This part is the visible back, top and chin of a 1.4 m humanoid robot's head, 50 a year. Its datum is the neck's nodding axis, with the crown to end within 180 mm above it. The head's carrier plate has its rear face 13 mm in front of the axis, with M3 threads 13.5 mm either side of the middle and 84 mm up; plate and camera reach 25 mm to each side and 142 mm up. A glued-in visor fills the front, back to 6 mm ahead of the axis; its outline wraps a 46 mm radius centred 73 mm up and two 32 mm radii 18 mm off the middle at 132 mm. A neck collar of 71 mm diameter, fixed to the same carrier, rises to 36 mm. Microphones inside must hear speech from in front, and no screw may show from the front. Loads are handling and light bumps, in dry rooms.

A double-curved, hollow shape with inner posts, fifty times a year, is work for powder printing. PA12 takes bumps, and can be smoothed and painted.

With its visor the head is 112 mm wide, 145 mm deep and 164 mm high; the shell's wall is 2 mm. It closes over the crown as a dome, 178 mm above the axis.

The carrier's threads lie far forward. Two posts of 10 × 20 mm therefore run from the rear wall to the plate, and the screws go in from behind through 6.2 mm bores, onto 3 mm floors. Seen from the front, there are no screws.

The visor's window follows the given outline but leaves the front ends of the posts standing. The neck's opening is slightly oval and clears the collar by at least 1.5 mm, enough for print and paint tolerance as both move together. Four 2 mm holes under the chin let sound in out of sight.

The part in CadQuery (millimetres):

```python
"""Head shell."""

import math
import cadquery as cq

HEAD_Z = 1222  # the neck's pitch axis
CLEAR = {2: 2.4, 2.5: 2.9, 3: 3.4, 4: 4.5, 5: 5.5}
HEAD_PLATE = (-18, -13)
MICROPHONE_PORTS = [(x, -50) for x in (-9, -3, 3, 9)]
HEAD_POSTS, HEAD_POST = [(x, 84) for x in (-13.5, 13.5)], (10, 20)
WALL = 2
# rows along z: height, across (x) from and to, depth (y) from and to, fullness, widest depth
HEAD_ROWS = [(1236, -22, 22, -46, 4, 2.2, -20), (1244, -35, 35, -60, 26, 2.2, -16), (1262, -46, 46, -69, 44, 2.3, -10), (1295, -53, 53, -75, 58, 2.4, -6),
             (1335, -56, 56, -77, 68, 2.4, -4), (1352, -56, 56, -75, 68, 2.4, -4), (1400, -56, 56, -74, 67, 2.4, -4)]
HEAD_CROWN = 44
VISOR = [(0, 1295, 46), (18, 1354, 32), (-18, 1354, 32)]
FAR = 300


def section(z, x0, x1, y0, y1, n, mid):
    """The outline at height z, widest at depth mid. n: 2 an ellipse, 3 full, 6 nearly square."""
    x, half, edges = (x0 + x1) / 2, (x1 - x0) / 2, []
    for high in (y1 - mid, y0 - mid):
        turns = [k * math.pi / 200 for k in range(201)]
        rise = [abs(math.sin(t)) ** (2 / n) if 0 < k < 200 else 0 for k, t in enumerate(turns)]
        fine = [(x + half * math.copysign(abs(math.cos(t)) ** (2 / n), math.cos(t)), mid + high * r) for t, r in zip(turns, rise)]
        run = [0]
        for a, b in zip(fine, fine[1:]):
            run.append(run[-1] + math.dist(a, b))
        between = []
        for k in range(1, 12):
            s = run[-1] * k / 12
            i = sum(r <= s for r in run) - 1
            between.append([a + (b - a) * (s - run[i]) / (run[i + 1] - run[i]) for a, b in zip(fine[i], fine[i + 1])])
        ways = [cq.Vector(0, math.copysign(run[-1] / 12, way * high), 0) for way in (1, -1)]
        points = [cq.Vector(*p, z) for p in (fine[0], *between, fine[-1])]
        edges.append(cq.Edge.makeSpline(points, tangents=ways, parameters=list(range(13)), scale=False))
    return cq.Wire.assembleEdges(edges)


def rounded(row, depth):
    """Rows that close an end over depth, as a dome."""
    z, x0, x1, y0, y1, n, mid = row
    x, out = (x0 + x1) / 2, []
    for f in (0.12, 0.2, 0.3, 0.4, 0.5, 0.6, 0.7, 0.8, 0.87, 0.93, 0.97, 0.99, 1):
        out.append((z + depth * (1 - math.sqrt(1 - f * f)), x + (x0 - x) * f, x + (x1 - x) * f, mid + (y0 - mid) * f, mid + (y1 - mid) * f, n, mid))
    return out


def even(rows):
    """Rows at even steps, on curves that pass through the given ones and never overshoot them."""
    steps = [math.hypot(b[0] - a[0], max(abs(v - u) for u, v in zip(a[1:5], b[1:5]))) for a, b in zip(rows, rows[1:])]
    rates = [[(v - u) / h for u, v in zip(a, b)] for a, b, h in zip(rows, rows[1:], steps)]
    slopes = [rates[0], *([2 * p * q / (p + q) if p * q > 0 else 0 for p, q in zip(a, b)] for a, b in zip(rates, rates[1:])), rates[-1]]
    out, count = [], min(max(round(sum(steps) / 11), 3 * len(rows) // 2, 12), 40)
    for i in range(count):
        s, k = i * sum(steps) / (count - 1), 0
        while k < len(steps) - 1 and s > steps[k]:
            s, k = s - steps[k], k + 1
        t, h = s / steps[k], steps[k]
        out.append([(1 + 2 * t) * (1 - t) ** 2 * a + t * (1 - t) ** 2 * h * p + t * t * (3 - 2 * t) * b + t * t * (t - 1) * h * q
                    for a, b, p, q in zip(rows[k], rows[k + 1], slopes[k], slopes[k + 1])])
    return out


def body(rows, crown, wall=0):
    """A smooth solid through rows, with a dome over the last one. With wall it is the room inside."""
    if wall:
        pairs = [(rows[max(k - 1, 0)], rows[min(k + 1, len(rows) - 1)]) for k in range(len(rows))]
        rows = [(r[0], *(r[i] + wall * math.hypot(1, (b[i] - a[i]) / (b[0] - a[0])) * (1 if i % 2 else -1) for i in range(1, 5)), *r[5:]) for r, (a, b) in zip(rows, pairs)]
        rows[0] = (rows[0][0] + wall, *rows[0][1:])
        rows[-1] = (rows[-1][0] - wall, *rows[-1][1:])
    rows = rows[:-1] + rounded(rows[-1], wall - crown)[::-1]
    return cq.Workplane(obj=cq.Solid.makeLoft([section(*r) for r in even(rows)]))


def belt(plane, *wheels):
    """The outline of a belt laid anticlockwise round wheels (u, v, radius)."""
    wheels = [(complex(u, v), r) for u, v, r in wheels]
    runs = []
    for (a, ra), (b, rb) in zip(wheels, wheels[1:] + wheels[:1]):
        k = (ra - rb) / abs(b - a)
        normal = (b - a) / abs(b - a) * complex(k, -math.sqrt(1 - k * k))
        runs.append((a + ra * normal, b + rb * normal))
    outline = plane.moveTo(runs[0][0].real, runs[0][0].imag)
    for (_, b), (c, _) in zip(runs, runs[1:] + runs[:1]):
        outline = outline.lineTo(b.real, b.imag).tangentArcPoint((c.real, c.imag), relative=False)
    return outline.close()


posts_at = [(x, HEAD_Z + z) for x, z in HEAD_POSTS]

posts = (
    cq.Workplane("XZ", origin=(0, FAR, 0))
    .pushPoints(posts_at)
    .rect(*HEAD_POST)
    .extrude(FAR - HEAD_PLATE[1])
    .edges("|Y")
    .fillet(3)
)
room = body(HEAD_ROWS, HEAD_CROWN, WALL).cut(posts)
head_skin = body(HEAD_ROWS, HEAD_CROWN).cut(room)

visor_window = (
    belt(cq.Workplane("XZ", origin=(0, -6, 0)), *VISOR)
    .extrude(FAR - 6)
    .cut(cq.Workplane("XZ").center(0, HEAD_Z + 85).rect(60, 30).extrude(-HEAD_PLATE[0]))
)

# the neck's opening
neck = belt(cq.Workplane("XY", origin=(0, 0, HEAD_Z)), (0, -6, 38), (0, 0, 37)).extrude(44)

# under the chin
ports = cq.Workplane("XY", origin=(0, 0, HEAD_Z)).pushPoints(MICROPHONE_PORTS).circle(2 / 2).extrude(24)

screws = cq.Workplane("XZ", origin=(0, HEAD_PLATE[1], 0)).pushPoints(posts_at).circle(CLEAR[3] / 2).extrude(-3)
heads = cq.Workplane("XZ", origin=(0, HEAD_PLATE[1] + 3, 0)).pushPoints(posts_at).circle(6.2 / 2).extrude(3 - FAR)

result = head_skin.cut(visor_window).cut(neck).cut(ports).cut(screws).cut(heads)
```
